We need the upper cheek of a drone's propeller hub, 16,000 a year. It lies on a round column about 56 mm across and is held by four M6 screws on a 44 mm circle, at 45° to the line through the two blade pivots. Two blades pivot under it, 50 mm to either side of the centre. Each blade turns between 20 mm washers, the upper of which rubs on this part.

The pivots are shoulder screws put in from above, with a shoulder of 10 × 30 mm. Below the part, washers, blade and lower arm add up to 25.9 mm; the lock nut underneath must still be able to squeeze them. At full speed a blade pulls outward with 7 kN, and this side takes up to 3.8 kN of it. Rain and spray reach everything.

The shoulder screw decides the thickness: with 25.9 mm below, the plate must be more than 4.1 mm thick, or the nut would stop on the shoulder before the blade is gripped. Sheet of 4.76 mm leaves 0.66 mm for the squeeze.

Beside the pivot the plate is 37 mm wide. Less the 10 mm hole, 27 × 4.76 = 129 mm² carry 3.8 kN, which is 30 MPa. The hole's wall bears 80 MPa. 6061-T6 is comfortable with both.

The outline is a long diamond, 130 mm by about 70 mm, with rounded ends: broad over the column's screws and narrow at the tips, where weight costs most. It is flat on both sides, so blanking and piercing in one stroke makes it, with a 22 mm hole in the middle. A punched hole is too rough for a pivot, so those two are drilled and reamed.

CAD program (CadQuery, mm):

```python
"""Hub plate."""

import cadquery as cq

PIN_D = 10
SPIGOT_D = 22
PIVOT_X = 50
HUB_PCD = 44
HUB_PLATE_T = 4.76
CENTRE = [(0, 0)]

PIVOTS = [(-PIVOT_X, 0), (PIVOT_X, 0)]
HUB_PLATE_PLAN = [
    (0, -37),
    (PIVOT_X + 15, -13),
    (PIVOT_X + 15, 13),
    (0, 37),
    (-PIVOT_X - 15, 13),
    (-PIVOT_X - 15, -13),
]

result = (
    cq.Workplane("XY")
    .polyline(HUB_PLATE_PLAN)
    .close()
    .extrude(HUB_PLATE_T)
    .edges("|Z and (>X or <X)")
    .fillet(14)
    .edges("|Z and (>Y or <Y)")
    .fillet(32)
    .faces(">Z")
    .workplane(origin=(0, 0, HUB_PLATE_T))
    .polarArray(HUB_PCD / 2, 45, 360, 4)
    .hole(6.6)
    .pushPoints(CENTRE)
    .hole(SPIGOT_D)
    .pushPoints(PIVOTS)
    .hole(PIN_D)
)
```
